- The job: complete the inner raceway of a crossed roller bearing under an output flange.
- Datum: the joint face with that flange, which is also the roller plane. Depths go down from it.
- Rollers: 34, 2 x 1.9 mm, alternately crossed at 45 degrees on a 22 mm circle.
- Flange: 4.996 mm spigot through the centre, with a 0.3 mm root fillet. Two M2 screws on a 15.5 mm circle at 90 and 270 degrees.
- Below: a cup's boss, 11.6 mm across, is clamped against this ring. Its thin diaphragm flexes 0.65 to 0.7 mm away. Six M2 screws (70 degrees onward in steps of 56) and a 2 mm dowel at 30 degrees pass through on an 8.6 mm circle.
- Housing: 22.4 mm bore around it, with a ledge of 20.5 mm bore at depth 2.1.
- Loads: 3.5 N m of tilt, up to 53 N per roller; 3.3 N m torque through the clamped faces.
- Greased. 1,500 a year.

Rollers need a hard, true track, so the ring is 100Cr6, turned, drilled and hardened through. Both faces are ground first, then bore and cone in one holding.

The outside is 21.6 mm, which clears the housing bore by 0.4 mm all round and still rests 0.55 mm on the ledge during assembly. The raceway is a 1.21 mm chamfer at 45 degrees on the upper edge.

Thickness is 1.8 mm. The cone leaves a 0.59 mm land below it, the countersinks need 1.25 mm, and 0.3 mm of air remains above the ledge. The countersinks are 4.7 mm wide, so the M2 heads sink below the face and stay away from the flexing diaphragm.

The 5 mm bore has a 0.3 mm chamfer to clear the spigot's root fillet. All seven holes on the inner circle are 2.2 mm, so the dowel passes freely and the spigot alone centres the ring.

CAD program (CadQuery, mm):

```python
"""Race ring. Its origin is in the lower face, on the cup's side; the joint face with the flange is up, at z = 1.8."""

import math
import cadquery as cq

LOAD_PCD = 15.5
ROLLER_D = 2
ROLLER_PCD = 22
ROLLER_PRELOAD = 0.002
RACE_RING_T = 1.8
RACE_GAP = 0.4
RACE_D = ROLLER_PCD - RACE_GAP
V_DEPTH = (ROLLER_D - ROLLER_PRELOAD) / math.sqrt(2)
V_RISE = V_DEPTH - RACE_GAP / 2
RACE_SCREW_ANGLES = (90, 270)
RACE_SINK = 4.7
SPIGOT_D = 5
SPIGOT_FILLET = 0.3
CUP_PCD = 8.6
CUP_HOLE = 2.2
DOWEL_ANGLE = 30
CUP_SCREW_ANGLES = [DOWEL_ANGLE + 40 + 56 * k for k in range(6)]  # with a wider gap for the dowel


def on_circle(pcd, angles):
    return [(pcd / 2 * math.cos(math.radians(a)), pcd / 2 * math.sin(math.radians(a))) for a in angles]


ring = cq.Workplane("XY").circle(RACE_D / 2).circle(SPIGOT_D / 2).extrude(RACE_RING_T)
ring = ring.faces(">Z").edges(cq.selectors.RadiusNthSelector(-1)).chamfer(V_RISE)  # the raceway
ring = ring.faces(">Z").edges(cq.selectors.RadiusNthSelector(0)).chamfer(SPIGOT_FILLET)
ring = (
    ring.faces(">Z")
    .workplane(origin=(0, 0, 0))
    .pushPoints(on_circle(CUP_PCD, [DOWEL_ANGLE, *CUP_SCREW_ANGLES]))
    .hole(CUP_HOLE)
)
ring = (
    ring.faces("<Z")
    .workplane(origin=(0, 0, 0))
    .pushPoints(on_circle(LOAD_PCD, RACE_SCREW_ANGLES))
    .cskHole(CUP_HOLE, RACE_SINK, 90)
)

result = ring
```
